- A dummy sensor window under a toy drone: it should look like a glass lens and close the hole behind it. It has no optical duty.
- Seat, in mm from the boss's lower face: a round recess 9.6 across and 1.2 deep, then a hole 8.0 across that runs on into the body.
- A circuit board lies 5.8 above the boss's face.
- The ground is 2.7 below that face, so nothing may stand proud of it. Grit can touch it on landing.
- Two per aircraft, 400,000 a year.

To pass for a lens it has to be clear and shiny, so it is polycarbonate from a polished tool.

The disc is 9.4 mm across and 1.2 mm thick, which fills the recess flush with 0.1 mm a side. A step behind it, tapering from 7.8 to 7.6 mm and 0.4 mm high, enters the hole and centres the disc while the glue sets. It ends 4.2 mm short of the board.

The visible face is dished, 0.55 mm deep in the middle, inside a flat rim 1.3 mm wide. The dish catches light as a lens does, and the rim meets the ground's grit first. The centre is still 1.05 mm thick. A gate on the back would show through the clear disc, so it sits on the disc's outer edge, where the recess's wall hides it. It is trimmed flush, as the gap there is only 0.1 mm.

The part in CadQuery (millimetres):

```python
"""Belly insert."""

import cadquery as cq

PLAY = 0.2
INSERT_R = 4.8


def make_belly_insert():
    return (
        cq.Workplane("XZ")
        .polyline([(0, 0.55), (2, 0.45), (3.2, 0.25), (3.4, 0), (INSERT_R - PLAY / 2, 0), (INSERT_R - PLAY / 2, 1.2), (3.9, 1.2), (3.8, 1.6), (0, 1.6)])
        .close()
        .revolve(360, (0, 0, 0), (0, 1, 0))
    )


result = make_belly_insert()
```
